The robot's name has to stand on its upper chest, readable to someone in front of it. We need 1,500 name labels a year.

The label goes on a glossy black plastic panel that curves both ways. Heights are from the floor. At 746 mm the panel's skin has a half width of 176 mm and a forward depth of 161 mm from the body's axis; at 772 mm these are 156 and 139, and at 787 mm 124 and 111. In the middle of the field the surface faces forward and up, 38 degrees from vertical.

A round emblem ends at 741 mm, and the neck opening has a radius of 54 mm. Between them a field of about 240 x 80 mm is free. The label is wiped daily, and residents will pick at its edges.

A flat label would be simplest, but the skin falls back by more than 20 mm between the middle and the ends of a long label, while it also curves upward. Flat film would crease there or lift at the corners, just where fingers pick. So the film is drawn over a copy of the chest and trimmed afterwards. It then lies on the panel without strain, and its adhesive only has to hold it.

PVC film forms easily and stands wiping. I make it 0.4 mm thick, enough to keep its formed shape while it is handled. With its adhesive it stands 0.45 mm proud of the panel, though, and a nail can catch that edge if it is left bare.

The outline is 216 x 64 mm, which fills most of the field and leaves a margin to emblem and neck. It is trimmed square to the middle of the surface, so the label looks rectangular when seen square-on. The corners have a radius of 6 mm, because nearly sharp ones of 1.2 mm would give picking fingers a point to lift. Once the label is stuck on, a clear edge sealer closes the step all round. It is one that is safe on ABS, as strong solvents can craze the glossy panel.

The model is the film alone, as the print adds no shape. The name is printed on the flat sheet before forming, in a vinyl ink that stretches with the film and in capitals 30 mm high. They are black, which stands out well from the light blue film. Seen from the label's own height, the slope shortens them to 18 mm.

The model, in CadQuery:

```python
"""Chest sticker."""

import math
import cadquery as cq

BOND = 0.1  # twice the adhesive's thickness under the label
DRAFT = 1.5
BODY = (
    (30, 208, 224, 222, 2.0, 2.0),
    (85, 210, 223, 222, 2.0, 2.0),
    (145, 206, 214, 216, 2.0, 2.0),
    (220, 185, 193, 192, 2.0, 2.0),
    (300, 164, 174, 165, 2.1, 2.0),
    (380, 163, 169, 159, 2.2, 2.0),
    (460, 172, 177, 164, 2.35, 2.05),
    (535, 180, 192, 171, 2.45, 2.1),
    (600, 186, 201, 175, 2.5, 2.1),
    (660, 189, 195, 175, 2.55, 2.1),
    (708, 186, 180, 170, 2.6, 2.1),
    (746, 176, 161, 160, 2.65, 2.1),
    (772, 156, 139, 145, 2.6, 2.1),
    (787, 124, 111, 121, 2.5, 2.1),
    (795, 84, 78, 84, 2.3, 2.1),
    (799, 40, 40, 40, 2.1, 2.1),
)
STICKER, STICKER_AT, STICKER_SLOPE, STICKER_T = (216, 64), (0, -135, 772), 38, 0.4


def tan(degrees):
    return math.tan(math.radians(degrees))


def polar(radius, degrees):
    return radius * math.cos(math.radians(degrees)), radius * math.sin(math.radians(degrees))


def section(z, half, front, back, n_front, n_back, lean=0.0):
    """One row as a wire. Each half leans in from the seam at y = 0 by the slope lean, which is its draft."""
    edges, steps = [], 16
    for depth, n in ((-front, n_front), (back, n_back)):
        points = []
        for k in range(steps + 1):
            c, s = math.cos(math.pi * k / steps), math.sin(math.pi * k / steps) * (0 < k < steps)
            full = (abs(c) ** n + s ** n) ** (-1 / n)
            points.append(cq.Vector(c * full * (half - lean * abs(depth) * s * full * (1 - s * full)), s * full * depth, z))
        ways = [cq.Vector(-lean * abs(depth), way * depth, 0) * (math.pi / steps) for way in (1, -1)]
        edges.append(cq.Edge.makeSpline(points, tangents=ways, parameters=list(range(steps + 1)), scale=False))
    return cq.Wire.assembleEdges(edges)


def hull(rows, inset=0.0, draft=0.0):
    """The solid through the rows, or the one that lies inset inside it."""
    wires = []
    for k, row in enumerate(rows):
        slopes = []
        for i in (1, 2, 3):
            chords = [cq.Vector(b[i] - a[i], b[0] - a[0]) for a, b in zip(rows, rows[1:])][max(k - 1, 0):k + 1]
            slopes.append(sum((c * (1 / c.Length ** 2) for c in chords), cq.Vector()).normalized())
        rise = inset * slopes[0].x
        sizes = [size - (inset - rise * slope.x) / slope.y for size, slope in zip(row[1:4], slopes)]
        wires.append(section(row[0] + rise, *sizes, *row[4:], tan(draft) / max(slopes[0].y, 0.3)))
    return cq.Workplane(obj=cq.Solid.makeLoft(wires))


def body(inset=0.0):
    return hull(BODY, inset, DRAFT)


STICKER_PLANE = cq.Plane(STICKER_AT, (1, 0, 0), (0, *polar(1, 90 + STICKER_SLOPE)))


def make_chest_sticker():
    # a film formed to the chest instead of one stretched onto it
    outline = cq.Sketch().rect(*STICKER).vertices().fillet(6)  # sharper corners are easily picked off
    return (
        cq.Workplane(STICKER_PLANE)
        .workplane(offset=-45)
        .placeSketch(outline)
        .extrude(90)
        .intersect(body(-BOND / 2 - STICKER_T))
        .cut(body(-BOND / 2))
    )


result = make_chest_sticker()
```
